A toy dinosaur carries its battery in the belly, and the owner takes it out for every charge. Design the compartment that holds it. Datum: the middle of the compartment, x forward, z up.

- Battery: 19 mm across, 54 long, 32 g, lying along x, with a three-wire lead from its rear end that needs slack.
- Its socket snaps into an opening of 6.2 x 10.6 mm in a wall 1.7 thick and reaches 8 mm above the wall's underside.
- The belly opening is 86.3 x 24.3 mm. Body ribs cross it at x = ±23, with slots 2 mm high at z = 0 that reach y = ±14.7. The two body halves close from the sides.
- A flat cover, 1.8 thick, with two ribs that stand 0.3 mm up into the compartment, lies against the underside at z = -7.5. Its two M2 x 6 screws stand at x = ±39.4 and are opened hundreds of times.
- A gearbox passes at z = 25.
- In a fall the battery presses on the cover with 16 N.
- 60,000 a year.

The box is one ABS injection moulding, parted at z = 0, its widest line, so that it drafts away both up and down. A flange 1.8 mm thick on that line slides into the slots of the body ribs, and the closing halves trap it without a screw.

The room is 19.5 mm high for a 19 mm battery and the cover's 0.3 mm ribs, which leaves 0.2 mm free. Two webs behind the battery and two ribs before it leave it 54.7 mm of length. The webs stand 11 mm apart, so the lead passes between them into a space of 14 mm, where its slack lies. The socket snaps into the 1.7 mm roof above that space.

Threads cut in ABS would wear out with the cover's use, so each end block has a 3 mm bore for a brass M2 insert, 4 mm long. The end blocks would be over 7 mm thick and would sink, so pockets from below core them out and leave about 2 mm beside the bores.

The part in build123d (millimetres):

```python
"""Battery box."""

import math
from build123d import *

DRAFT = 0.8  # degrees, on the outer walls, the room and the pockets
SUB = Mode.SUBTRACT


def sin(a):
    return math.sin(math.radians(a))


def cos(a):
    return math.cos(math.radians(a))


def tan(a):
    return math.tan(math.radians(a))


def rect(x0, x1, y0, y1):
    return [(x0, y0), (x1, y0), (x1, y1), (x0, y1)]


def rounded(corners, r):
    """Outline of a polygon with its corners rounded."""
    out = []
    for k, p in enumerate(corners):
        p, u, v = Vector(p), (Vector(corners[k - 1]) - Vector(p)).normalized(), (Vector(corners[(k + 1) % len(corners)]) - Vector(p)).normalized()
        half = u.get_angle(v) / 2
        out.append(("arc", *((q.X, q.Y) for q in (p + u * (r / tan(half)), p + (u + v).normalized() * (r / sin(half) - r), p + v * (r / tan(half))))))
    return out


def wire(outline, z=0.0, grow=0.0):
    """An outline is a list of corners (x, y), curves [(x, y), ...] and arcs ("arc", from, through, to), joined by straight lines."""
    runs = []
    for item in outline:
        points = [Vector(*p, z) for p in (item[1:] if item[0] == "arc" else item if isinstance(item, list) else [item])]
        if runs and (runs[-1][1][-1] - points[0]).length > 1e-6:
            runs.append(("line", [runs[-1][1][-1], points[0]]))
        runs.append(("corner" if len(points) == 1 else "arc" if item[0] == "arc" else "curve", points))
    if (runs[-1][1][-1] - runs[0][1][0]).length > 1e-6:
        runs.append(("line", [runs[-1][1][-1], runs[0][1][0]]))
    runs = [r for r in runs if r[0] != "corner"]

    def edge(kind, points, like):
        steps = [sum((b - a).length for a, b in zip(like[:k], like[1:k + 1])) for k in range(len(like))]
        return Edge.make_line(*points) if kind == "line" else Edge.make_three_point_arc(*points) if kind == "arc" else Edge.make_spline(points, parameters=steps)

    edges = [edge(kind, points, points) for kind, points in runs]
    if grow:
        ring = [p for _, points in runs for p in points]
        hand = math.copysign(1, sum(a.cross(b).Z for a, b in zip(ring, ring[1:] + ring[:1])))
        normals = [[e.tangent_at(0 if k == 0 else 1 if k == len(points) - 1 else p).cross(Vector(0, 0, hand)) for k, p in enumerate(points)] for e, (_, points) in zip(edges, runs)]
        mitres = [(a[-1] + b[0]) / max(1 + a[-1].dot(b[0]), 0.02) for a, b in zip(normals[-1:] + normals, normals)]
        edges = [edge(kind, [p + n * grow for p, n in zip(points, [mitres[k], *normals[k][1:-1], mitres[(k + 1) % len(runs)]])], points) for k, (kind, points) in enumerate(runs)]
    return Wire(edges)


def prism(outline, z0, z1, draft=DRAFT, grow=0.0):
    """The outline at z0, carried to z1; it widens on the way by the draft, or narrows if that is negative."""
    return Solid.make_loft([wire(outline, z0, grow), wire(outline, z1, grow + abs(z1 - z0) * tan(draft))], ruled=True)


def blade(outline, half, z=0.0):
    """A plate that is drafted both ways from its middle plane."""
    return Solid.make_loft([wire(outline, z + h, -abs(h) * tan(1.5)) for h in (-half, 0, half)], ruled=True)


def post(at, d, z0, z1, draft=DRAFT):
    """A round boss or hole, d across at z0, which widens or narrows toward z1 as a prism does."""
    plane, h = Plane((at[0], at[1], z0), x_dir=(cos(17), sin(17), 0), z_dir=(0, 0, z1 - z0)), abs(z1 - z0)
    return Solid.make_cone(d / 2, d / 2 + h * tan(draft), h, plane) if draft else Solid.make_cylinder(d / 2, h, plane)


INSERT = (3, 4)
BOX_HALF = (43, 12)
PACK_D, PACK_LONG, PACK_X, DOOR_SCREW, DOOR_Z = 19, 54, 7.2, 39.4, -7.5  # an 18500 cell with its protection, wrapped
ROOF, ROOF_THICK, PACK_SOCKET_X, PACK_SOCKET = DOOR_Z + PACK_D + 0.5, 1.7, -28.3, (6, 10.4, 8)  # the pack is unplugged here to be charged


def socket_outline():
    return rect(-PACK_SOCKET[0] / 2, PACK_SOCKET[0] / 2, -PACK_SOCKET[1] / 2, PACK_SOCKET[1] / 2)


long, wide = BOX_HALF
front, rear = (PACK_X + s * (PACK_LONG / 2 + 0.35) for s in (1, -1))
with BuildPart() as box:
    add(Solid.make_loft([wire(rounded(rect(-long, long, -wide, wide), 2), z, -abs(z) * tan(DRAFT)) for z in (DOOR_Z, 0, 2.5)], ruled=True))
    add([prism(rounded(rect(-37.3, 37.3, -wide + 0.3, wide - 0.3), 2), 2, ROOF + ROOF_THICK, -DRAFT), blade(rect(-28, 28, -wide - 2.5, wide + 2.5), 0.9)])
    add([prism(rounded(rect(-35.4, 35.4, -9.7, 9.7), 1), ROOF, DOOR_Z - 1), Pos(PACK_SOCKET_X) * prism(socket_outline(), ROOF - 1, ROOF + 3, 0, 0.1)], mode=SUB)
    add([prism(outline, DOOR_Z + 3, ROOF + 0.5, 0.52) for s in (1, -1) for outline in (rect(front, 36.5, s * 3.9, s * 5.1), rect(rear - 1.2, rear, s * 5.5, s * 10.6))])
    add([post((s * DOOR_SCREW, 0), INSERT[0], DOOR_Z - 0.1, 1.3, -0.55) for s in (1, -1)], mode=SUB)
    add([prism(rect(s * 37.3, s * 41.4, t * 3.6, t * 10.2), 0.8, DOOR_Z - 1) for s in (1, -1) for t in (1, -1)], mode=SUB)

result = box.part
```
